We need the arm of a hand crank for a trailer jack. It starts in a socket on the screw's upright axis and ends in an upright spindle for a loose knob. Heights are from the socket's floor.
- Socket: 12.1 mm bore, 8 mm deep, in a weldable steel sleeve 18 mm across. The joint is permanent.
- Torque: 4.8 N m at full load, with no more than 60 N at the hand.
- Knob: 51 mm tall, pushed on from above. Its bore closes to 12.2 mm at three spring fingers, which need a ledge of at least 0.6 mm a side to catch under. Above them is a pocket 13.7 mm wide and 3.7 mm high.
- The knob needs 43 mm of straight, upright spindle below the ledge.
- Rain and road salt; 50,000 a year.

The hand force sets the reach: 4.8 N m at 60 N needs 80 mm. The spindle stands 90 mm out, which brings the force down to 53 N.

One piece of 12 mm C10C rod does it, since this steel can be headed and bent cold and then welded. It rises 44 mm to its first bend, slopes up at 15 degrees to the second, and ends at 127 mm. Both bends have a 16 mm radius on the middle line, so one bending tool makes them, with a straight length between them for the clamp.

The spindle's end is upset to a head 13.5 mm across and 3 mm high. That gives the fingers a 0.75 mm ledge and turns freely in the 13.7 mm pocket, with 0.7 mm of end play. Below it the spindle is straight for just over 43 mm. The rod is zinc plated after welding.

CAD program (CadQuery, mm):

```python
"""Crank rod."""

from math import cos, radians, sin, tan
import cadquery as cq

ROD_D, ROD_BEND, CRANK_R, CRANK_SLOPE = 12, 16, 90, 15
ROD_RISE, ROD_H = 44, 127  # to the first bend, and over all
ROD_HEAD_D, ROD_HEAD_H = 13.5, 3  # the knob snaps over it

CRANK_TOP = ROD_RISE + CRANK_R * tan(radians(CRANK_SLOPE))  # the second bend
BEND_L = ROD_BEND * tan(radians(90 - CRANK_SLOPE) / 2)  # from a bend's corner to its arc's ends
BEND_X, BEND_Z = BEND_L * cos(radians(CRANK_SLOPE)), BEND_L * sin(radians(CRANK_SLOPE))

rod_line = (
    cq.Workplane("XZ")
    .moveTo(0, 0)
    .lineTo(0, ROD_RISE - BEND_L)
    .tangentArcPoint((BEND_X, ROD_RISE + BEND_Z), relative=False)
    .lineTo(CRANK_R - BEND_X, CRANK_TOP - BEND_Z)
    .tangentArcPoint((CRANK_R, CRANK_TOP + BEND_L), relative=False)
    .lineTo(CRANK_R, ROD_H)
)
head = (
    cq.Workplane("XY", origin=(CRANK_R, 0, ROD_H))
    .circle(ROD_HEAD_D / 2)
    .extrude(-ROD_HEAD_H)
)

result = cq.Workplane("XY").circle(ROD_D / 2).sweep(rod_line).union(head)
```
